Please design the top of an equipment box on a small robot vehicle. Hirers stand up to 8.2 kg on it and drill it for their own mountings, so it is a wearing part. We need 100 a year, plus spares.

Datum is the middle of the box, x forward. The box measures 186 × 134 mm outside, and its wall edges form one flat seat. Four posts end level with that seat at (−49, ±44) and (80, ±44). Screws come up through them into separate threaded studs that will be welded under your part.

A fixed mast of 28.6 mm diameter rises at (−65, 0) and carries a wide mechanism above, so the lid can't be lifted off over it. It may rise 16 mm and then must leave forwards. Behind the mast the box has its own 28.6 mm wide tongue, whose top is 3 mm above the seat.

Count on 2 g, which makes 160 N. Dry use, with grit.

Since the lid must leave forwards past a standing mast, it gets a slot that is open to the rear edge. The slot is 29.2 mm wide and ends in a half round about the mast, which leaves 0.3 mm all round. The box's tongue fills the rest.

It is a flat laser-cut sheet of 5052-H32 with no bends, so a drilled-out lid is cheap to replace. The outline matches the box, 186 × 134 mm, with 2 mm corners. A thickness of 3 mm brings the top flush with the tongue.

It is also stiff enough. Ahead of the slot 143 mm of full width remains. Taken as a beam across 134 mm with 160 N in the middle, it sags 160 × 134³ / (48 × 70 000 × 322) = 0.36 mm.

The screws find their threads in the studs below, so the sheet has no holes and hirers start with a plain face.

The model, in CadQuery:

```python
"""Lid. It lifts off its pillars and slides forward off the mast.
The origin lies 13 mm behind the middle of the box, and z = 0 is the lid's underside, on the seat."""

import cadquery as cq

BOX_X = 13
BOX_L = 186
BOX_W = 134
LID_T = 3
LID_R = 2
BOX_REAR = BOX_X - BOX_L / 2
LID_PLAY = 0.3  # round the mast, and beside the box's tongue, which fills the lid's slot
MAST_X = -52
MAST_D = 28.575
MAST_HOLE = MAST_D + 2 * LID_PLAY

lid = (
    cq.Workplane("XY")
    .box(BOX_L, BOX_W, LID_T, centered=(True, True, False))
    .edges("|Z")
    .fillet(LID_R)
    .translate((BOX_X, 0, 0))
    .faces(">Z")
    .workplane(origin=(BOX_REAR, 0, 0))
    .slot2D(2 * (MAST_X - BOX_REAR) + MAST_HOLE, MAST_HOLE)  # open to the rear
    .cutThruAll()
)

result = lid
```
